The last gear of a cleaning robot's wheel drive turns the axle with up to 0.5 N m at 86 rpm, in grease. Measured from the end face of the axle's 10 mm bush, the 6 mm axle tapers to 5 mm by 0.9 mm and is knurled from 1.3 to 8.8 mm, and a thrust face on the cover stands at 9.4 mm. A PA6 pinion (12 teeth, module 0.9, shift +0.35) drives it at 7 to 3 from 18.0 mm away, with teeth from 3.7 to 9.6 mm; below them, from 0.7 to 3.7 mm, the pinion's larger wheel comes within 6.8 mm of the axle's centre, the case wall is 14.6 mm from it, and the yearly need is 120,000.

A 7 to 3 ratio on an 18.0 mm centre distance gives 28 teeth of module 0.9, with a −0.35 shift to match the pinion. I mould the gear in acetal, which wears little against the PA6 pinion.

The neighbouring wheel sets the shape. The 5 mm wide toothed rim can't start at the bush, so it stands 4.1 mm up on a slim hub. This hub is 9.4 mm across and passes the wheel with 2 mm to spare. It also runs against the bush's end face.

The bore is 4.92 mm, a press fit on the 5 mm knurl. At 0.5 N m the grip sees 200 N over π × 5 × 7.5 mm, or 1.7 MPa. A cone at the mouth clears the axle's taper.

The web is thinned to 2.3 mm, near the rim's 1.9 mm, so that the teeth shrink evenly. The back is flat, and 0.3 mm of end play remains between bush and thrust face.

CAD program (build123d, mm):

```python
"""Output gear."""

import math
from build123d import *

DRAFT = 0.6
SIDES = (1, -1)  # left, right
AXLE_D = 6
AXLE_NECK = 5
COARSE = 0.9
SHIFT = 0.35
BACKLASH = 0.12
OUTPUT = 28


def polar(r, angle, centre=(0, 0)):
    return centre[0] + r * math.cos(math.radians(angle)), centre[1] + r * math.sin(math.radians(angle))


def outline(*corners):
    """A polygon; a third number rounds that corner."""
    face = Face(Wire.make_polygon([c[:2] for c in corners]))
    for x, y, r in (c for c in corners if len(c) > 2 and c[2] > 0):
        face = rounded(face, r, (x, y))
    return face


def rounded(face, r, *near):
    return face.fillet_2d(r, [min(face.vertices(), key=lambda v: math.dist((v.X, v.Y), p)) for p in near])


def disc(d, x=0, y=0):
    return Pos(x, y) * Face(Wire.make_circle(d / 2))


def prism(face, z0, z1, draft=DRAFT):
    """The sketch at z0, extruded to z1; it narrows toward z1 by the draft."""
    solid = Solid.extrude(Pos(0, 0, z0) * face, (0, 0, z1 - z0))
    if not draft:
        return solid
    walls = [f for f in solid.faces() if abs(f.normal_at().Z) < 0.5]
    return solid.draft(walls, Plane((0, 0, z0), z_dir=(0, 0, z1 - z0)), draft)


def posts(places, d, z0, z1, draft=DRAFT):
    return [prism(disc(d, *p[:2]), z0, z1, draft) for p in places]


def post(d, z0, z1, place=(0, 0), draft=DRAFT):
    return posts([place], d, z0, z1, draft)[0]


def lathe(*corners, start=0, end=360):
    """A profile in radius and height, revolved about z."""
    return Rot(0, 0, start) * Solid.revolve(Plane.XZ * outline(*corners), end - start, Axis.Z)


def listed(features):
    return [s for f in features for s in (f if isinstance(f, list) else f.solids())]


def join(*features):
    add(listed(features))


def cut(*features):
    add(listed(features), mode=Mode.SUBTRACT)


def involute(teeth, module, shift):
    """Spur teeth of 20 degrees pressure angle; one points along +x."""
    pitch, pressure = teeth * module / 2, math.radians(20)
    base, tip, root = pitch * math.cos(pressure), pitch + module * (0.95 + shift), pitch - module * (1.25 - shift)
    unroll = lambda a: math.tan(a) - a
    thick = module * (math.pi / 2 + 2 * shift * math.tan(pressure) - BACKLASH)
    half = lambda r: math.degrees(thick / (2 * pitch) + unroll(pressure) - unroll(math.acos(min(base / r, 1))))
    start = max(base, root)
    radii, edges = (start, (start + tip) / 2, tip), []
    for k in range(teeth):
        turn = 360 * k / teeth
        for s in SIDES:
            edges.append(Edge.make_three_point_arc(*[polar(r, turn + s * half(r)) for r in radii]))
            if start > root:
                edges.append(Edge.make_line(polar(root, turn + s * half(start)), polar(start, turn + s * half(start))))
        edges.append(Edge.make_line(polar(tip, turn - half(tip)), polar(tip, turn + half(tip))))
        edges.append(Edge.make_line(polar(root, turn + half(start)), polar(root, turn + 360 / teeth - half(start))))
    return Face(Wire(edges))


with BuildPart() as gear:
    extrude(Pos(0, 0, 4.1) * involute(OUTPUT, COARSE, -SHIFT), amount=5, dir=(0, 0, 1))
    cut(prism(disc(18.6) - disc(9.4), 4.1, 6.8, 3))
    join(post(9.4, 4.1, 0))
    cut(lathe((0, 0), (AXLE_D / 2 + 0.1, 0), (AXLE_NECK / 2 - 0.04, 1.1), (AXLE_NECK / 2 - 0.04, 10), (0, 10)))

result = gear.part
```
